The roller cages in a wafer stage's linear guide would creep, so a pinion on each cage runs between two toothed strips, one on top of the fixed rail and one on top of the moving rail. The acetal pinion has 12 teeth of module 0.4, is 1.2 mm thick, rolls 45 mm either way from mid-strip and passes on at most 2.4 N, round the clock in clean air with yearly service. Measured from the pinion's axis, each hardened rail's flat top begins at 1.5 mm, and above the moving rail there is room out to 4.7 mm and 2 mm high; on the fixed rail, clamps some 11 mm wide, centred 75 mm either side of mid-strip, locate the ends and hold them down. Four strips a stage make 600 a year.

Acetal wears badly against itself, and it hardly takes glue. PEEK runs well on an acetal pinion and can be bonded to the rail.

The strip is 158 mm long, so just over 9 mm of each end lies under a clamp. Its 89 tooth gaps fill the middle 112 mm, which covers the pinion's 90 mm of travel with 11 mm to spare at each end; the ends stay plain for the clamps.

It is 2.5 mm wide and 1.5 mm thick. That leaves 1.6 mm of solid back behind the teeth and, on the moving rail, 0.2 mm free behind the strip and 0.5 mm above it. The tooth tips stay 0.5 mm inside the rail's edge. The gaps are cut 0.12 mm wide of nominal, so that the pinion does not bind between two strips.

If one tooth takes the whole load at its tip, it sees 2.4 N x 0.9 mm / 0.15 mm³ = 14 MPa. The strip is sawn to length and the gaps are milled in its edge, one pitch at a time, with a cutter ground to their shape.

The model, in CadQuery:

```python
"""Rack. The pitch line lies on y = 0, the teeth point toward +y."""

from math import pi, radians, tan
import cadquery as cq

RAIL_PITCH = 50
HOLDER_X = 1.5 * RAIL_PITCH
MODULE = 0.4
RACK_L, RACK_W, RACK_T, RACK_GAPS, BACKLASH = 2 * HOLDER_X + 8, 2.5, 1.5, 89, 0.12

flank = [(pi * MODULE / 4 + BACKLASH / 2 + y * tan(radians(20)), y) for y in (-1.25 * MODULE, MODULE)]
gap = cq.Workplane("XY").polyline(flank + [(-x, y) for x, y in reversed(flank)]).close().extrude(RACK_T).val()
gaps = (
    cq.Workplane("XY")
    .rarray(pi * MODULE, 1, RACK_GAPS, 1)
    .eachpoint(lambda loc: gap.moved(loc), useLocalCoordinates=True)
)

result = (
    cq.Workplane("XY")
    .moveTo(0, MODULE - RACK_W / 2)
    .rect(RACK_L, RACK_W)
    .extrude(RACK_T)
    .cut(gaps)
)
```
